- Joins the end of a horizontal arm to the face of an upright that crosses it; three a year.
- Datum: the arm's axis.
- Arm: 25 mm square, with an M5 thread on its axis.
- Upright: 20 mm square, passing flat across the arm's end and on above it. Its 6 mm slot faces the arm and takes M4 slot nuts.
- The upright must lie flat on the joint, and its height and sideways place are set by other fixings, so some play is wanted.
- The M4 screw is driven from the arm's side, above the arm.
- Pull or push along the arm: 35 N.
- Hands touch it; damp air.

The arm's screw sits right behind the upright, so nothing may stand proud there. A plate between the two solves it: the M5 screw is countersunk into the plate's upright side, 2.9 mm deep in 5 mm, and the upright then covers it.

The plate is as wide as the arm, 25 mm, and 42 mm high, so it rises 17 mm above the arm. The upright's M4 screw goes there, 21 mm above the axis, where its 7.6 mm head clears the arm by almost 5 mm. The hole is 5.5 mm, which gives the play that the upright needs.

The full 21 mm lever acts at the countersunk hole. Even if I count the plate there as only 13.8 mm wide right through, 35 × 21 / 57.5 mm³ is only 13 MPa. I cut it by laser from 6061, drill and countersink it, tumble the edges and anodise it.

CAD program (build123d, mm):

```python
"""Arm plate."""

from build123d import *

ARM = 25
ARM_PLATE, ARM_PLATE_RISE = (5, 42), 21
SUNK_HEADS = {3: (6.72, 1.86, 2), 4: (8.96, 2.48, 2.5), 5: (11.2, 3.1, 3)}  # ISO 10642
CLEARANCE = {2.5: 2.9, 3: 3.4, 4: 4.5, 5: 5.5, 6: 6.6, 8: 9}
X, Y, Z = Vector(1, 0, 0), Vector(0, 1, 0), Vector(0, 0, 1)
UPWARD = (Align.CENTER, Align.CENTER, Align.MIN)


def at(point, along=Z, x=None):
    """A place at point, with its z along the given way."""
    along = Vector(along).normalized()
    return Location(Plane(Vector(point), x_dir=x or (Y if abs(along.X) > 0.99 else X - along * along.X), z_dir=along))


def holes(points, along, d, depth, **how):
    """Drilled holes, from their mouths along the given way."""
    return [dict(at=Vector(p), along=Vector(along), d=d, depth=depth, **how) for p in points]


def countersunk(points, along, m, depth):
    return holes(points, along, CLEARANCE[m], depth, countersink=SUNK_HEADS[m][0])


def drill(table):
    """Cuts a table of holes into the piece in hand."""
    for hole in table:
        with Locations(at(hole["at"], hole["along"])):
            Cylinder(hole["d"] / 2, hole["depth"], align=UPWARD, mode=Mode.SUBTRACT)
            if "tap" in hole:
                Cylinder(hole["tap"] / 2, hole["tap_depth"], align=UPWARD, mode=Mode.SUBTRACT)
            if "countersink" in hole:
                Cone(hole["countersink"] / 2, hole["d"] / 2, (hole["countersink"] - hole["d"]) / 2, align=UPWARD, mode=Mode.SUBTRACT)


ARM_PLATE_HOLES = countersunk([(0, 0, 0)], Z, 5, ARM_PLATE[0])

with BuildPart() as plate:
    with BuildSketch():
        with Locations((0, (ARM_PLATE[1] - ARM) / 2)):
            RectangleRounded(ARM, ARM_PLATE[1], 1.5)
        with Locations((0, ARM_PLATE_RISE)):
            Circle(5.5 / 2, mode=Mode.SUBTRACT)
    extrude(amount=ARM_PLATE[0])
    drill(ARM_PLATE_HOLES)

result = plate.part
```
